Back plate of a payload cassette that slides into an aircraft's nose from behind.

- Datum: the underside of the cassette's tray, on the centreline.
- The room it closes is 101.2 mm wide, from 59.6 mm below to 67.6 mm above the datum, with 3.6 mm corners. From the centre to each side its floor rises and its roof falls by 1.5°.
- The tray is 3 mm plywood. It meets the plate at right angles and is held by it.
- A connector body of 20 × 8 mm passes through the plate, its middle 24 mm up, and mates as the nose is pushed on to the aircraft. Its counterpart can shift by 1 mm each way.
- Two 2.9 mm tapping screws hold the plate to the nose, ±46 mm, 39 mm up.
- Load: 1.1 kg at 4 g, 43 N along the aircraft.
- There is 7 mm of free depth behind the seat for the plate and its screws' heads.
- 60 a year.

Everything here lies in one plane and has to be in the right place relative to the connector, which suits a laser. The plate is 3 mm plywood, varnished except at its bonds, and fits the room with 0.2 mm all round, so the room itself lines up the connector.

The connector's window is 20.2 × 8.2 mm, leaving 0.1 mm a side for glue. Below it a slot of 40.2 × 3.2 mm takes a tab on the tray. The tab places the tray but doesn't square it: with 0.1 mm a side over a depth of 3 mm the plate can lean by about 4°, which is 2.6 mm at the screws. A square block therefore holds the two while the glue sets. Glue runs round the whole tab.

The screws' holes are 3.2 mm. Each carries 22 N at 4 g, a small load for plywood.

Two windows, 80 × 42 mm below the tray and 68 × 24 mm above the connector, take out about 10 g. Their corners have radii of 10 and 8 mm, and more than 6 mm of wood is left between them and the rim.

The model, in CadQuery:

```python
"""Payload bulkhead. x is forward from the plate's rear face, y to the left, z up from the aircraft's skid; the datum, the tray's underside, lies at z = TRAY_Z."""

import math
import cadquery as cq

GLUE = 0.1  # bond line
SLIP = 0.2  # play a side between the plate and its room
PLY = 3
WING_PLUG = (20, 8)
POD_HALF = 53
POD_Z = (64, 269)
POD_R = 6
DRAFT = 1.5
NOSE_TOP = 196
TAB = 20
BAY_MOUTH = 2.4
TRAY_Z = 126
CASSETTE_SCREW = (46, 165)
PAYLOAD_PLUG_Z = 150


def tan(angle):
    return math.tan(math.radians(angle))


def block(xs, ys, zs):
    """A box between two values on each axis."""
    size = [b - a for a, b in (xs, ys, zs)]
    return cq.Workplane("XY").box(*size, centered=False).translate((xs[0], ys[0], zs[0]))


def ridged(half, bottom, top):
    """A section (y, z) whose top falls and whose bottom rises by the draft, from the middle to each side."""
    fall = half * tan(DRAFT)
    return [(0, bottom), (half, bottom + fall), (half, top - fall), (0, top), (-half, top - fall), (-half, bottom + fall)]


inset = BAY_MOUTH + SLIP
plate = (
    cq.Workplane("YZ")
    .polyline(ridged(POD_HALF - inset, POD_Z[0] + inset, NOSE_TOP - inset))
    .close()
    .extrude(PLY)
    .edges("|X")
    .edges("<Y or >Y")
    .fillet(POD_R - inset)
)

lower_window = block((0, PLY), (-40, 40), (POD_Z[0] + 12, TRAY_Z - 8)).edges("|X").fillet(10)
upper_window = block((0, PLY), (-34, 34), (PAYLOAD_PLUG_Z + 12, NOSE_TOP - 10)).edges("|X").fillet(8)
tab_slot = block((0, PLY), (-TAB - GLUE, TAB + GLUE), (TRAY_Z - GLUE, TRAY_Z + PLY + GLUE))
plug_slot = (
    cq.Workplane("YZ", origin=(0, 0, PAYLOAD_PLUG_Z))
    .rect(*[size + 2 * GLUE for size in WING_PLUG])
    .extrude(PLY)
)
screws = (
    cq.Workplane("YZ")
    .pushPoints([(hand * CASSETTE_SCREW[0], CASSETTE_SCREW[1]) for hand in (1, -1)])
    .circle(3.2 / 2)
    .extrude(PLY)
)

result = (
    plate
    .cut(lower_window)
    .cut(upper_window)
    .cut(tab_slot)
    .cut(plug_slot)
    .cut(screws)
)
```
